A tapered PTFE key in a glass barrel is the solvent valve of a rotary evaporator. Something has to draw the key gently into its taper, so that it seals and stays where it is turned. That is the job of this nut, set by hand and readjusted as the key wears.

The key's narrow end carries an M6 x 1 male thread. On it, against the barrel, lies a washer 14 mm across, and on the washer an O-ring of 6 mm bore and 3 mm cord. Measured from the washer's outer face, the nut should stand at 2.5 mm when set, and the thread ends at 12 mm with a short chamfer. Nut, O-ring and washer turn with the key. A feed hose passes about 27 mm from the key's axis.

Ethanol, hexane and toluene may run over it, and it is autoclaved at 121 °C. 300 a year.

Set at 2.5 mm, the nut squeezes the 3 mm O-ring by 0.5 mm, and the rubber then acts as a spring that keeps the key in its taper. The nut itself only has to hold that position.

PTFE stands the solvents and the autoclave, and it does not wear the key's own PTFE thread as metal might. The nut is turned from rod and tapped M6 right through.

It is 8 mm long. PTFE is soft, so eight turns of thread share the load, and the nut still ends at 10.5 mm, on full thread. The outside is 14 mm, the same as the washer: the O-ring, 12 mm across, is backed over its whole width, and fingers have something to hold well clear of the hose. The outer edge has a 0.5 mm chamfer. The round shape has no flats, since a hand sets it.

The part in CadQuery (millimetres):

```python
"""Key nut. z = 0 is its face on the O-ring, 2.5 mm from the washer's outer face when set; z runs away from the washer."""

import cadquery as cq

KEY_NUT = [(7, 0), (7, 7.5), (6.5, 8)]

points = KEY_NUT
d = 6

result = (
    cq.Workplane("XZ")
    .polyline([(d / 2, points[0][1]), *points, (d / 2, points[-1][1])])
    .close()
    .revolve(360, (0, 0, 0), (0, 1, 0))
)
```
